The lower half of a toy robot's control unit carries its drives and electronics and plugs onto blocks.

- Datum: centre of the unit at the height of its outputs, which leave along ±x.
- Below: blocks with their tops at z = −8 and studs 9.48 x 4 mm. Grip those at (±24, ±24); clear those at (±8, ±24).
- Drives: cases 15.4 mm wide at the foot, flat at z = −7.05, inner ends at x = ±12.4, with noses in the side walls, 15 mm wide and 14.3 at the foot. Motors at y = −7.8 and +7.8, in sleeves that reach out to y = ±14.9; their rear ends are at x = −3.3 and +3.3.
- Cover: 63.8 mm square, wall 1.6 mm, rim at z = 0. Its bosses stand on the board at (±24, ±24) and take 2 x 8 mm screws with 3.8 mm heads, from below.
- Board: underside at z = 15.3, holes of 2.2 mm at (±24, ±24).
- Speaker: 15 x 11 x 3.5 mm at (0, −23), sounding down.
- Cell on foam; the foam's underside is at z = 6.1.
- Twist at an output: up to 0.3 N m. Opened only with a tool.
- 50,000 a year.

The drives need nearly all the height, so they lie in a trough whose floor is 0.95 mm thick. Two rails, 15.8 mm wide and 8 mm high, cross its ends. Each rail ends in stud sockets, and between them the middle studs stay free under the deck.

The deck is 1.5 mm thick and 60.4 mm square, and centres the cover with 0.1 mm on each side. Four 7 mm posts carry the board. Screws pass up through them, with their heads sunk deep in wells that open into the stud sockets, so they can be reached only from below and with a screwdriver.

Notches in both sides, 15.1 mm wide at the top, hold the cases' noses. Ribs behind each case and each motor stop them from moving inward, and two more support the cell's foam. A low frame holds the speaker over four slots.

It is moulded in ABS without slides. The notches lean 3°, because the mould's halves shut on each other there.

CAD program (CadQuery, mm):

```python
"""Chassis. Two rails whose ends are sockets for studs, a belly for the drives and a deck that centres the cover."""

from math import radians, tan
import cadquery as cq

PITCH = 16  # stud pitch of large building blocks
PLATE = 8
GAP = 0.2  # between neighbouring blocks
CORNER = 7.6
DRAFT = 0.6
SHUT_DRAFT = 3  # of steps and notches, beside which the mould's halves shut on each other
WALL = 1.4
RIB = 1.1
INSIDE_R, ROOT_R = 0.7, 0.35  # inside corners between walls, and at the roots of ribs
GRIP_D = 9.4  # what ribs leave for a stud
LEAD = 0.3  # lead-in of bores and shafts
CLEAR = 2.2
WELL_D = 4.4
MOTOR_FLATS = 10
MOTOR_L = 15
MOTOR_BOSS_H = 0.7
MOTOR_OFF = 7.8
END_PLAY = 0.1
SLEEVE_WALL = 1.1
NOSE_Z = 19.5
NOSE_D = 15
CASE_FLAT = 7.05
FOOT_W = 15.4
CONTROL = 4 * PITCH - GAP
CASE_WALL = 1.6
DECK_T, BELLY_W, FOOT_ROOM = 1.5, 33, 6.6
POST_XY, POST_D, POST_FLOOR = 24, 7, 1.8
BOARD_Z = 15.3
PAD = (18, 34, 1)
PAD_Z = MOTOR_FLATS / 2 + SLEEVE_WALL
SPEAKER, SPEAKER_Y = (15, 11, 3.5), -23
SLOPE = tan(radians(DRAFT))


def oblong(w, l, r=0, at=(0, 0)):
    outline = cq.Sketch().push([at]).rect(w, l).reset()
    return outline.vertices().fillet(r).reset() if r else outline


def drafted(outline, z0, z1, lean=DRAFT):
    """The outline at z0, drawn to z1 and narrowing on the way."""
    return cq.Workplane("XY", origin=(0, 0, z0)).placeSketch(outline).extrude(z1 - z0, taper=lean)


def rod(d, z0, z1, lean=DRAFT):
    """Diameter d at z0, narrowing toward z1; it widens if lean is negative."""
    profile = [(0, z0), (d / 2, z0), (d / 2 - abs(z1 - z0) * tan(radians(lean)), z1), (0, z1)]
    return cq.Workplane("XZ").polyline(profile).close().revolve(360, (0, 0, 0), (0, 1, 0))


def grip_rib(w, l, depth):
    """A rib that hangs from a ceiling at this depth, w by l at its foot."""
    return drafted(oblong(w + 2 * depth * SLOPE, l + 2 * depth * SLOPE), depth, 0)


def underside(depth, square):
    """The room under a single stud's block: what its walls and ribs leave. It is square at its front (-1) or back (1)."""
    reach = 5
    grip = (GRIP_D + reach) / 2  # from the wall, ribs reach the stud
    width = PITCH - GAP - 2 * WALL
    plan = cq.Sketch().rect(width, width)
    for side, end in ((-1, "<Y"), (1, ">Y")):
        plan = plan.vertices(end).fillet(2 * INSIDE_R if side == square else CORNER - WALL).reset()
    room = drafted(plan, 0, depth).faces(">Z").edges().fillet(INSIDE_R)
    for side in (-1, 1):
        room = room.cut(grip_rib(reach, RIB, depth + 1).translate((side * grip, 0, 0)))
        room = room.cut(grip_rib(RIB, reach, depth + 1).translate((0, side * grip, 0)))

    def at_root(edge):
        """Edges of the ceiling, and those where ribs meet the walls."""
        c = edge.Center()
        near, far = sorted((abs(c.x), abs(c.y)))
        return c.z > depth - 0.001 or (c.z > LEAD and near < RIB and far > grip - reach / 2 + 0.3)

    return room.edges().filter(at_root).fillet(ROOT_R)


def footprint(nx, ny, inset=0):
    return oblong(nx * PITCH - GAP - 2 * inset, ny * PITCH - GAP - 2 * inset, CORNER - inset)


POSTS = [(x, y) for x in (-POST_XY, POST_XY) for y in (-POST_XY, POST_XY)]
MOTOR_X = CONTROL / 2 - NOSE_Z  # from the middle to each motor's face
INNER = CONTROL / 2 - CASE_WALL


def nose_notches():
    """The notches in both sides of the chassis, in which the gear cases' noses lie."""
    return drafted(oblong(2 * CONTROL, NOSE_D + 0.3), DECK_T, -CASE_FLAT, SHUT_DRAFT)


trough, rail_x = BELLY_W / 2 - WALL, 1.5 * PITCH
w, l = SPEAKER[:2]

room = drafted(oblong(2 * INNER + 0.1, 2 * trough, 1), DECK_T, -CASE_FLAT)
room = room.faces("<Z").edges().fillet(INSIDE_R)
room = room.union(drafted(oblong(2 * INNER + 0.1, FOOT_W + 0.6), DECK_T, -CASE_FLAT))  # square where the gear cases stand

rail = drafted(footprint(1, 4), 0, -PLATE)
part = (
    rail.translate((-rail_x, 0, 0))
    .union(drafted(oblong(2 * rail_x, BELLY_W), 0, -PLATE))
    .union(rail.translate((rail_x, 0, 0)))
    .union(drafted(footprint(4, 4, CASE_WALL + 0.1), 0, DECK_T))
)
under_deck = part.faces("-Z").faces(">Z")
part = under_deck.edges().filter(lambda e: abs(e.Center().y) < INNER - 1).fillet(INSIDE_R)

for x, y in POSTS:
    part = part.union(rod(POST_D, BOARD_Z, DECK_T, -DRAFT).translate((x, y, 0)))
part = (
    part.edges("%CIRCLE")
    .filter(lambda e: abs(e.Center().z - DECK_T) < 0.001 and e.radius() < POST_D / 2 + 0.5)
    .fillet(INSIDE_R)
)
for x, y in POSTS:
    part = part.cut(rod(WELL_D, BOARD_Z - POST_FLOOR, FOOT_ROOM - PLATE, -DRAFT).translate((x, y, 0)))
    part = part.cut(rod(CLEAR, BOARD_Z - POST_FLOOR, BOARD_Z, 0).translate((x, y, 0)))
for x, y in POSTS:
    part = part.cut(underside(FOOT_ROOM, -1 if y > 0 else 1).translate((x, y, -PLATE)))
part = part.cut(room).cut(nose_notches())

behind = MOTOR_X - END_PLAY - RIB / 2
stops = [
    drafted(oblong(RIB, 5, at=(behind, 2.5)), -CASE_FLAT, -3),  # two stops behind each motor plate
    drafted(oblong(RIB, 4.4, at=(behind, trough - 1.7)), -CASE_FLAT, 0),
    drafted(oblong(RIB + 0.1, 4, at=(MOTOR_X - MOTOR_L - MOTOR_BOSS_H - END_PLAY - RIB / 2, -MOTOR_OFF)), -CASE_FLAT, DECK_T),  # one behind each motor, between its terminals
    drafted(oblong(PAD[0] / 2, RIB + 0.1, at=(PAD[0] / 4, -trough - RIB / 2 - 0.2)), DECK_T, PAD_Z),  # under the cell, beside the way of the leads
]
for stop in stops:
    part = part.union(stop).union(stop.rotate((0, 0, 0), (0, 0, 1), 180))

# frame and grille of the speaker
part = part.union(drafted(oblong(w + 2.2, l + 2.2, 2, at=(0, SPEAKER_Y)), DECK_T, DECK_T + 2))
part = part.cut(drafted(oblong(w + 0.2, l + 0.2, 1, at=(0, SPEAKER_Y)), DECK_T, DECK_T + 2, 0))
for x in (-4.5, -1.5, 1.5, 4.5):
    part = part.cut(drafted(oblong(1.5, l - 4, 0.7, at=(x, SPEAKER_Y)), 0, DECK_T, 0))

result = part
```
